A self-propelled wrapping machine is lifted from either side by a forklift. This part receives one fork and passes the lift into the chassis.

- Fork: 125 x 45 mm, entering level from either side
- Chassis: 686 mm wide over its side skirts; its steel deck plate has its underside 296 mm above the floor, and this part is welded against it
- Nothing may hang as low as 231 mm above the floor, where the steering turns beneath the front pocket
- The next pocket's centre line is 240 mm away
- Load: 4,800 N, the whole machine, whose weight may lie over one pocket; on a badly placed fork it may all bear at one mouth
- Indoor use, with knocks from fork tips
- 600 a year

The fork needs a smooth tunnel, open at both ends, that also serves as a cross-member. Box tube of 150 x 60 x 4 mm in S235 gives both with two saw cuts. The opening is 142 x 52 mm, which leaves 17 mm of width and 7 mm of height round the fork.

At 60 mm high, the tube fills the space from the deck's underside down to 236 mm above the floor. The deck backs its upper wall, where the fork lifts.

It is 692 mm long, so each mouth stands at least 3 mm proud of the skirt. A fork that misses slightly meets the tube's end, not the skirt's edge, and there is a step for the weld.

If all 4,800 N bears at one mouth, 346 mm from the middle, the stress is 4,800 x 346 / 34,000 mm³ = 49 MPa. The tube is powder coated with the chassis.

CAD program (build123d, mm):

```python
"""Fork pocket. x runs across the machine; the origin is the tube's middle, 266 mm above the floor."""

import math
from build123d import *

POCKET_W = 150
POCKET_H = 60
POCKET_WALL = 4
POCKET_R = 6
POCKET_HALF = 346
X, Y, Z = Vector(1, 0, 0), Vector(0, 1, 0), Vector(0, 0, 1)
CUT = Mode.SUBTRACT
KEEP = Mode.INTERSECT


def tan(angle):
    return math.tan(math.radians(angle))


def rect(u0, u1, v0, v1, r=0):
    return [(u0, v0, r), (u1, v0, r), (u1, v1, r), (u0, v1, r)]


def centred(w, h, r=0):
    return rect(-w / 2, w / 2, -h / 2, h / 2, r)


def across(axis, at):
    """The sketch plane square to an axis. Its coordinates are the two other axes, in the order x, y, z."""
    return {"x": Plane.YZ.offset(at), "y": Plane.XZ.offset(-at), "z": Plane.XY.offset(at)}[axis]


def outline(points, plane=Plane.XY):
    """A sketch from its corners (u, v) or (u, v, radius)."""
    spots, corners, edges = [Vector(p[0], p[1]) for p in points], [], []
    for k, (spot, point) in enumerate(zip(spots, points)):
        if len(point) < 3 or not point[2]:
            corners.append([spot])
            continue
        back, on = (spots[k - 1] - spot).normalized(), (spots[(k + 1) % len(spots)] - spot).normalized()
        half = math.radians(back.get_angle(on)) / 2
        reach, sag = point[2] / math.tan(half), point[2] * (1 / math.sin(half) - 1)
        corners.append([spot + back * reach, spot + (back + on).normalized() * sag, spot + on * reach])
    for before, corner in zip(corners[-1:] + corners, corners):
        if (corner[0] - before[-1]).length > 1e-5:
            edges.append(Edge.make_line(before[-1], corner[0]))
        if len(corner) == 3:
            edges.append(Edge.make_three_point_arc(*corner))
    return plane * Face(Wire(edges))


def prism(axis, points, start=-3000, end=3000, mode=Mode.ADD):
    extrude(outline(points, across(axis, start)), end - start, dir={"x": X, "y": Y, "z": Z}[axis], mode=mode)


def box_tube(w, h, wall, start, end, mitres=(0, 0), bevels=(0, 0), r=None):
    """Along x; mitres slant the ends across the width, bevels across the height."""
    r = r or 2 * wall
    prism("x", centred(w, h, r), start - w, end + w)
    prism("x", centred(w - 2 * wall, h - 2 * wall, r - wall), mode=CUT)
    axis, (a, b) = ("y", bevels) if any(bevels) else ("z", mitres)
    prism(axis, [(start - w * tan(a), -w), (end - w * tan(b), -w), (end + w * tan(b), w), (start + w * tan(a), w)], mode=KEEP)


with BuildPart() as pocket:
    box_tube(POCKET_W, POCKET_H, POCKET_WALL, -POCKET_HALF, POCKET_HALF, r=POCKET_R)

result = pocket.part
```
